- Holds a pinion on a servo motor's shaft, against a collar at the other end.
- The shaft is 22 mm thick, with an M6 thread in its end. It ends 1 mm inside the pinion's outer face.
- That face: bore 22 mm with a 0.5 mm chamfer, a keyway out to 13.8 mm radius, tooth roots at 20.6 mm radius.
- The screw's head is 10.5 mm across and 3.3 mm high. It is tightened to about 6 kN; the spur teeth add no thrust.
- From the pinion's face to the next part there are 8 mm, screw head included.
- Runs in grease at up to 3,500 rpm, with frequent reversals.
- Yearly need: 200.

The shaft stops short of the pinion's face, so this disc must bridge the bore and press on the pinion alone. It is 32 mm across: past the keyway at 13.8 mm radius, and short of the tooth roots at 20.6.

The load passes from the screw head, at about 4.3 mm radius, to the edge of the bore at 11.5 mm. Across a diameter that bends the disc with 6,000 / π × 7.2 = 13,750 N mm. The section is 25.4 mm wide and 3.04 mm thick, or 39 mm³, so the stress is about 350 MPa. Soft C45 begins to yield near there; the disc would dish and the screw would lose its grip. It is therefore hardened and tempered to 42 HRC.

With the screw's head it takes 6.3 of the 8 mm. A flat disc with one 6.6 mm hole is cut from sheet by laser, with no turning.

CAD program (CadQuery, mm):

```python
"""Pinion washer."""

import cadquery as cq

PANEL_SHEET = 3.04
CLEARANCE = {3: 3.4, 4: 4.5, 5: 5.5, 6: 6.6, 8: 9, 10: 11, 12: 13.5}
END_THREAD = 6
PINION_WASHER = 32

result = (
    cq.Workplane("XY")
    .circle(PINION_WASHER / 2)
    .circle(CLEARANCE[END_THREAD] / 2)
    .extrude(PANEL_SHEET)
)
```
